- Raises a racing seat above the steel floor of a moving cockpit.
- Datum: the floor's top and the middle of the seat's four bolts. The seat's underside stands 177 above the floor.
- Seat: base 400 wide and 366 long, its middle 8 behind the bolts' middle; four M8 threads on 300 × 240.
- The floor, 6 mm steel, has a 24 mm hole under each bolt for the key.
- A steel back panel joins on 195 behind the datum.
- Both sides carry a bonded light bar and a flat plate 70 high.
- Rider: 220 kg, with 3.5 m/s² in any direction: 2.9 kN down and 770 N sideways.
- One for each of 100 machines a year.

At 100 a year a folded box needs no tooling. I cut one blank from 3 mm S235 and fold a wall down on each of its four edges. The walls are welded to the floor.

The top is 420 × 375 mm, just larger than the seat's base. The seat's edges then lie 10 mm from the side walls, so a stiff seat base passes most of the weight into the walls and bends the top little. They have about 1,560 × 3 mm² of section, so 2.9 kN makes 0.6 MPa.

Walls on all four sides also take the sideways load in their own plane, whichever way the cockpit moves. The rear wall stands 195 mm behind the bolts' middle, where the back panel meets it. The flat side walls suit the bonded light bars and plates.

Four 9 mm holes take the seat's bolts from below, through the floor's openings.

CAD program (build123d, mm):

```python
"""Plinth. y points forward and z up; the brief's datum, on the floor amid the bolts, lies at x = 0, y = CHAIR_Y = -135, z = PAN_Z = -447.3."""

import math
from build123d import *

CLEAR = {3: 3.4, 4: 4.5, 5: 5.5, 6: 6.6, 8: 9, 10: 11, 12: 14}
FORK_BASE = 12
HEAD_SEAT_REACH = 56
RAIL_D = 55
RAIL_LEAN = 4
RAIL_DROP = 495
MOUNT_Z = HEAD_SEAT_REACH + FORK_BASE
RAIL_HIGH = MOUNT_Z - RAIL_D / 2
RAIL_LOW = RAIL_HIGH - RAIL_DROP * math.cos(math.radians(RAIL_LEAN))
PAN_T = 6
PAN_Z = RAIL_LOW + PAN_T
PLINTH_HALF, PLINTH_Y, PLINTH_Z, PLINTH_T, CHAIR_HOLES = 210, (-330, 45), -270, 3, (300, 240)
CHAIR_Y = -135
UP = Vector(0, 0, 1)


def tan(degrees):
    return math.tan(math.radians(degrees))


def corners(w, h):
    return [(i * w / 2, j * h / 2) for i in (-1, 1) for j in (-1, 1)]


def both_sides(half):
    """An outline from its right half."""
    return [*half, *((-x, y) for x, y in reversed(half) if x)]


def drilled(points, d, depth=None, plane=Plane.XY, tip=False):
    """Holes down from a plane, in the part that is being built; without a depth they go 40 either way."""
    deep, start = (depth, 0) if depth else (40, 40)
    section = [(0, 0, start), (d / 2, 0, start), (d / 2, 0, -deep), (0, 0, -deep - tip * d / 2 / tan(59))]
    drill = Solid.revolve(Face(Wire.make_polygon(section)), 360, Axis.Z)
    add([drill.moved(plane.location * Pos(*p)) for p in points], mode=Mode.SUBTRACT)


def folded(t, *faces, r=None):
    """Sheet of thickness t, folded with an inside radius r, or t. Each face lists its corners on the show side, the first one
    anticlockwise. A face is bent from the first earlier face with which it shares an edge; other shared edges are open seams."""
    faces, bends, back, r = [[Vector(p) for p in face] for face in faces], [], {}, r or t
    sides = lambda face: list(zip(face, face[1:] + face[:1]))
    normal = lambda face: sum((a.cross(b) for a, b in sides(face)), Vector()).normalized()
    shared = lambda f, g: [(i, j) for i, (a, b) in enumerate(sides(f)) for j, (c, d) in enumerate(sides(g)) if a == d and b == c]
    for k in range(1, len(faces)):
        parent = next(p for p in range(k) if shared(faces[p], faces[k]) or shared(faces[p], faces[k][::-1]))
        if not shared(faces[parent], faces[k]):
            faces[k].reverse()
        for p in range(k):
            for i, j in shared(faces[p], faces[k]):
                a, b = sides(faces[p])[i]
                angle = normal(faces[p]).get_angle(normal(faces[k]))
                outward = normal(faces[p]).cross(normal(faces[k])).dot(b - a) > 0
                back[p, i] = back[k, j] = (r + t * outward) * tan(angle / 2) if p == parent else t * tan(angle / 2) + 0.2
                if p == parent:
                    bends.append((p, i, k, j, angle, outward))
    flats = []
    for k, face in enumerate(faces):
        inward = [normal(face).cross(b - a).normalized() for a, b in sides(face)]
        flat = []
        for i, corner in enumerate(face):
            u, v, du, dv = inward[i - 1], inward[i], back.get((k, (i - 1) % len(face)), 0), back.get((k, i), 0)
            c = u.dot(v)
            flat.append(corner + (u * (du - c * dv) + v * (dv - c * du)) / (1 - c * c))
        flats.append(flat)
    solids = [Solid.extrude(Face(Wire.make_polygon(flat)), normal(flat) * -t) for flat in flats]
    for p, i, k, j, angle, outward in bends:
        (a, b), (c, d), n = sides(flats[p])[i], sides(flats[k])[j], normal(flats[p])
        along = (b - a).normalized()
        relief = [t * any((f, e % len(faces[f])) in back for f, e in end) for end in (((p, i - 1), (k, j + 1)), ((p, i + 1), (k, j - 1)))]
        a, b = a + along * (max(0, (d - a).dot(along)) + relief[0]), b + along * (min(0, (c - b).dot(along)) - relief[1])
        axis = Axis(a - n * (r + t), along) if outward else Axis(a + n * r, -along)
        solids.append(Solid.revolve(Face(Wire.make_polygon([a, b, b - n * t, a - n * t])), angle, axis))
    return solids[0].fuse(*solids[1:]).clean()


CHAIR_SCREWS = [(x, CHAIR_Y + y) for x, y in corners(*CHAIR_HOLES)]


def tray_faces(face, depth, skip=()):
    """A face and a flap on each of its edges."""
    face = [Vector(p) for p in face]
    return [face, *([a, a + depth, b + depth, b] for k, (a, b) in enumerate(zip(face, face[1:] + face[:1])) if k not in skip)]


top = [(x, y, PLINTH_Z) for x, y in both_sides([(PLINTH_HALF, PLINTH_Y[0]), (PLINTH_HALF, PLINTH_Y[1])])]
with BuildPart() as plinth:
    add(folded(PLINTH_T, *tray_faces(top, UP * (PAN_Z - PLINTH_Z))))
    drilled(CHAIR_SCREWS, CLEAR[8], 5, Plane.XY.offset(PLINTH_Z))

result = plinth.part
```
